Each piece is one layer of the core of a 12-tooth drone motor. A core is 7 mm tall and has 35 layers; the lowest is made separately, so 34 of these go in a motor, or 680,000 a year.
- Outside diameter 22 mm; fourteen magnets turn round it at 11.2 mm radius.
- It is held on a 10.96 mm tube with a flat 5.22 mm from the axis, which must set its angle.
- Flux: 18.9 µWb through each tooth of the full core, alternating at 3,500 Hz.
- Each tooth takes ten turns of 0.5 mm wire, laid by a needle through the slot's mouth, over a 0.1 mm insulating skin.
- The layers must hold together as a stack before they are coated.
- Peak torque on the core: 0.18 N m.

Thirty-five layers in 7 mm make each sheet 0.2 mm, thin enough in electrical steel to keep eddy losses down at 3,500 Hz. The number needed pays for a progressive die.

A 1.5 mm stem carries 18.9 µWb over 7 mm of height at 1.8 T, close to what the steel will take. A wider stem would cost wire space. The yoke behind the slots carries half of that; at its thinnest, 0.83 mm, it sees about 1.6 T. The shoes widen to gather flux and leave 1.5 mm mouths, or 1.3 mm once coated, for the needle and 0.5 mm wire.

Six half-sheared pegs, 0.7 mm across and 0.1 mm high, press into 0.68 mm pits in the next sheet. They sit at the roots of alternate teeth, where the metal is broadest. A flat at 5.25 mm in the 11 mm bore sets the angle on the tube with 0.03 mm for adhesive.

CAD program (build123d, mm):

```python
"""Lamination. Pegs below and pits above lock each sheet to the next."""

import math
from build123d import *

STATOR_D = 22
STATOR_BORE = 11
SHEET = 0.2
TEETH, FIRST_TOOTH = 12, 165  # the angle of the tooth that has the first peg, in degrees
STEM_W, SLOT_ROOT, SHOE_X = 1.5, 6.4, 10.2
SLOT_MOUTH, SHOE_LIP, SLOT_CORNER = 1.5, 0.1, 0.3
FLAT_X = 5.25  # the flat that clocks the stack on its tube
INTERLOCKS, INTERLOCK_R, PEG_D, PEG_H = 6, 6.3, 0.7, 0.1  # half-sheared pegs at the roots of the teeth
PIT_D = PEG_D - 0.02  # each peg is a press in the sheet below


def polar(r, angle, z=0):
    return Vector(r * math.cos(math.radians(angle)), r * math.sin(math.radians(angle)), z)


def slot_corners(grown=0):
    """One winding slot about +x, from its root out past the rim: (x, y, corner radius). grown thickens the teeth."""
    half = 180 / TEETH
    flank = lambda x, y: Vector(x, -y).rotate(Axis.Z, half)
    root = flank(math.sqrt(SLOT_ROOT**2 - (STEM_W / 2) ** 2) + grown, STEM_W / 2 + grown)
    heel = flank(SHOE_X - grown, STEM_W / 2 + grown)
    mouth = SLOT_MOUTH / 2 - grown
    lip_x = heel.X + (heel.Y - mouth) * math.tan(math.radians(half))
    side = [(root.X, root.Y, SLOT_CORNER - grown), (heel.X, heel.Y, SLOT_CORNER - grown), (lip_x, mouth, SHOE_LIP + grown), (STATOR_D / 2 + 0.5, mouth, 0)]
    return side + [(x, -y, r) for x, y, r in reversed(side)]


def toothed_disc(outside, grown=0):
    corners = slot_corners(grown)
    with BuildSketch() as slot:
        Polygon(*[(x, y) for x, y, _ in reversed(corners)], align=None)
        for x, y, r in corners:
            if r:
                fillet(slot.vertices().sort_by_distance((x, y))[0], r)
    with BuildSketch() as disc:
        Circle(outside / 2)
        with PolarLocations(0, TEETH):
            add(slot.sketch, mode=Mode.SUBTRACT)
    return disc.sketch


def interlock_places():
    return [polar(INTERLOCK_R, FIRST_TOOTH + k * 360 / INTERLOCKS) for k in range(INTERLOCKS)]


def plain_sheet():
    with BuildPart() as sheet:
        extrude(toothed_disc(STATOR_D), SHEET)
        with BuildSketch():
            Circle(STATOR_BORE / 2)
            with Locations((FLAT_X, 0)):
                Rectangle(1, STATOR_BORE, align=(Align.MIN, Align.CENTER), mode=Mode.SUBTRACT)
        extrude(amount=SHEET, mode=Mode.SUBTRACT)
    return sheet.part


sheet = plain_sheet()
with BuildPart() as lamination:
    add(sheet)
    with BuildSketch(), Locations(interlock_places()):
        Circle(PEG_D / 2)
    extrude(amount=-PEG_H)
    with BuildSketch(Plane.XY.offset(SHEET)), Locations(interlock_places()):
        Circle(PIT_D / 2)
    extrude(amount=-PEG_H, mode=Mode.SUBTRACT)

result = lamination.part
```
